A laboratory instrument has a lift-off sheet hood. This part closes one side of it. Datum: front face and top of the frame; y runs rearward, z up.

- The hood is a bent 1.2 mm steel sheet. Its outer face runs through (y, z) = (−6, 0), (−6, 70), (82, 168), (602.4, 168) and (602.4, −25), with 3.2 mm outer bend radii. At (−6, 0) it bends too, into a return that runs 8.5 mm rearward. The part joins it for good, flush outside.
- The side wall starts at y = 0 and reaches up to z = 0. Overlap it by at least 20 mm, standing 1.5 mm clear of it.
- Two 5 mm shoulder screws stand on the wall at y = 100 and 500, z = −12.5. They hold the part sideways and in height.
- The hood is drawn tight at its rear, so it may sit 2 mm forward or back.
- Hands touch the edges; indoor use with damp wiping.
- 100 a year.

The hood's section fixes most of the outline, so the choices left are sheet, lap and guidance. I use the same 1.2 mm DC01 steel as the hood: the two weld without a change of thickness, and the seam can be ground flush before powder coating. Laser cutting needs no tool at 100 a year.

Below z = 0 the plate carries on 25 mm as a lap over the wall. That lap starts at y = 0, where the wall starts, so nothing hangs below the hood's front edge.

The shoulder screws pass through horizontal slots, 10 × 5.5 mm. Round a 5 mm shoulder they leave 2.5 mm each way along the depth, which covers the 2 mm scatter, and only 0.25 mm up or down. Round holes would fight the rear fixing. The cut edges are broken by 0.2 mm for the hands that lift the hood.

The corner at (602.4, −25) is square, with no radius, because the hood's sheet ends square there: if the plate were rounded by 3.2 mm like the bends, the sheet's point would stand 1.3 mm proud, where a hand can catch it. The point of the welded corner is taken off by 0.5 mm when the seam is ground.

The part in FreeCAD (millimetres):

```python
"""Hood end, drawn flat: x is the brief's y, y is its z, and the sheet's thickness lies along z."""

import FreeCAD as App
import Part
from FreeCAD import Vector

DEPTH = 600
SKIN = 1.2
EDGE_BREAK = 0.2  # brushed onto the cut edges of the outer sheets
HOOD_PIN = (5, 5, 4, 6, 8, 3)  # a shoulder screw: it stands on the wall's nut, and the hood's end lies free on it
HOOD_FRONT, HOOD_H, HOOD_SLOPE, HOOD_LAP, HOOD_R = 70, 168, 82, 25, 2
HOOD_REAR = DEPTH + 2 * SKIN
HOOD_NOSE = 6  # the front wall stands clear of the gantry
HOOD_PINS = [(x, -HOOD_LAP / 2) for x in (100, DEPTH - 100)]


def slot(length, width, x, y):
    """A slot along x through the sheet, centred on x, y."""
    r = width / 2
    h = length / 2 - r
    a, b = Vector(x - h, y - r, 0), Vector(x + h, y - r, 0)
    c, d = Vector(x + h, y + r, 0), Vector(x - h, y + r, 0)
    wire = Part.Wire([
        Part.LineSegment(a, b).toShape(),
        Part.Arc(b, Vector(x + h + r, y, 0), c).toShape(),
        Part.LineSegment(c, d).toShape(),
        Part.Arc(d, Vector(x - h - r, y, 0), a).toShape(),
    ])
    return Part.Face(wire).extrude(Vector(0, 0, SKIN))


def round_corners(sheet, corners, radius):
    """Rounds the sheet's upright edges at the given corners."""
    middles = [Vector(x, y, SKIN / 2) for x, y in corners]
    edges = [e for e in sheet.Edges if any(e.CenterOfMass.distanceToPoint(m) < 0.01 for m in middles)]
    return sheet.makeFillet(radius, edges)


HOOD_CORNERS = [(HOOD_REAR, -HOOD_LAP), (HOOD_REAR, HOOD_H), (HOOD_SLOPE, HOOD_H), (-HOOD_NOSE, HOOD_FRONT), (-HOOD_NOSE, 0)]

corners = HOOD_CORNERS + [(0, 0), (0, -HOOD_LAP)]
points = [Vector(x, y, 0) for x, y in corners]
end = Part.Face(Part.makePolygon(points + points[:1])).extrude(Vector(0, 0, SKIN))

# The first corner is square, as the hood's sheet ends there; its point is taken off when the seam is ground
end = round_corners(end, HOOD_CORNERS[1:] + [(0, -HOOD_LAP)], HOOD_R + SKIN)
end = round_corners(end, [(0, 0)], 1)

end = end.cut([slot(10, HOOD_PIN[0] + 0.5, x, y) for x, y in HOOD_PINS])

# Both faces' cut edges, those of the slots too
end = end.makeChamfer(EDGE_BREAK, [e for e in end.Edges if e.BoundBox.ZLength < SKIN / 2])

result = end
Part.show(result)
```
